Each end of a squeegee rides on a height-adjustable wheel. The block joins the wheel's stem to the beam; we need 4,000 a year.

Datum: x from the squeegee's middle, y forward, z from the beam's flat top. Right-hand side:
- The beam has M5 threads at x 167 and 195, y -256. Under the block its top runs from about y -275 to -238.
- The stem, M10 and upright, stands at x 181, y -205. A thin nut below the block and a 36 mm knob above it clamp it.
- The squeegee swings 18 degrees each way about an upright axis at (0, -50). A fixed strip has its rear face at y -120, out to x ±250. In a hollow the squeegee tilts, and comes about 5.5 mm nearer to it. Don't touch it.
- A hand leaning on the squeegee puts 250 N on one wheel.
- Dirty water and detergent.

The stem stands 51 mm ahead of the screws, so this is a short, thick cantilever. I mill it from aluminium 6061-T6, 58 x 72 x 15 mm, and anodise it black against the detergent. It is symmetrical, so one part serves both sides.

With 250 N on the wheel, the section through the screw holes sees 250 x 51 / 1,762 = 7 MPa. The 15 mm are there to guide the stem: its hole is 10.2 mm, and nut and knob clamp it square between two broad faces.

The front corners decide the outline. At full swing a square corner would pass the fixed strip by 0.2 mm on a level floor, and would hit it in a hollow. A radius of 28 mm raises the gap to about 7 mm, of which some 2 mm are left in a hollow. It makes the front nearly a half circle. The rear corners have 6 mm, and the top edge 2 mm.

The part in CadQuery (millimetres):

```python
"""Roller block. Its origin is the middle of its underside, which lies on the beam's top at x 181 (on the left -181), y -228."""

import cadquery as cq

SIDES = (-1, 1)
CLEAR = {3: 3.4, 4: 4.5, 5: 5.5, 6: 6.6, 8: 9, 10: 11}  # clearance holes, ISO 273 medium

BLOCK_SIZE = (58, 72, 15)
STEM_Y = -205
BLOCK_SCREW_Y = -256
BLOCK_Y, BLOCK_CORNER, BLOCK_EDGE, STEM_HOLE = -228, 6, 2, 10.2
BLOCK_NOSE = 28  # the round front corners pass the bristle strip's holder when the squeegee swings in a hollow
BLOCK_HOLES, BLOCK_STEM = [(s * 14, BLOCK_SCREW_Y - BLOCK_Y) for s in SIDES], (0, STEM_Y - BLOCK_Y)

block = (
    cq.Workplane("XY")
    .box(*BLOCK_SIZE, centered=(True, True, False))
    .edges("|Z and >Y")
    .fillet(BLOCK_NOSE)
    .edges("|Z and <Y")
    .fillet(BLOCK_CORNER)
    .faces(">Z")
    .edges()
    .fillet(BLOCK_EDGE)
    .faces(">Z")
    .workplane(origin=(0, 0, 0))
    .pushPoints(BLOCK_HOLES)
    .hole(CLEAR[5])
    .pushPoints([BLOCK_STEM])
    .hole(STEM_HOLE)
)

result = block
```
